- Softens the end of travel of a robot arm's shoulder joint. A cast lug on the arm swings into it when the controller fails to stop the axis.
- It sits on the flat end of a steel block, 60 x 30 mm. Measured from one corner, the lug covers the first 29 mm of the length and the first 24 mm of the width.
- At the end of normal travel, 24 mm lie free between the steel face and the lug.
- Worst blow: about 200 J, at full speed and load. It may be scrapped after that, but a fitter must be able to change it with a hex key.
- Dry hall, 5 to 40 °C, some grease.
- 800 a year.

The blow has to be spread over distance. If 9 mm of travel, half the thickness, absorbs 200 J, the mean force is 200 / 0.009 = 22 kN; the peak is higher and must be tested. I choose polyurethane of 95 Shore A, 18 mm thick, which leaves 6 mm free before the lug touches in normal work.

The block covers the whole 60 x 30 mm face, with 3 mm corners. It is milled from plate, so no mould is needed.

Screws are the danger, because a lug that lands on a steel head gets no cushion. Both M5 screws therefore sit at the end that the lug misses, 7 and 21 mm from the edge. The nearer counterbore ends 5 mm short of the lug's path. The counterbores are 9 mm deep, so the heads lie 4 mm below the surface and 9 mm of polyurethane stays clamped under them.

The part in CadQuery (millimetres):

```python
"""Buffer. The origin is the middle of the face that the lug strikes; the steel lies at z = -18. The corner from which the lug is measured is at the +x end."""

import cadquery as cq

CLEARANCE = 5.5
COUNTERBORE = 10
PAD_CORNER = 3
length, width, height = 60, 30, 18
spots = [(-23, 0), (-9, 0)]  # both screws lie beside the lug's path
sink = 9

# Clearance holes, counterbored where the heads are sunk.
result = (
    cq.Workplane("XY", origin=(0, 0, -height))
    .box(length, width, height, centered=(True, True, False))
    .edges("|Z")
    .fillet(PAD_CORNER)
    .faces(">Z")
    .workplane(origin=(0, 0, 0))
    .pushPoints(spots)
    .cboreHole(CLEARANCE, COUNTERBORE, sink)
)
```
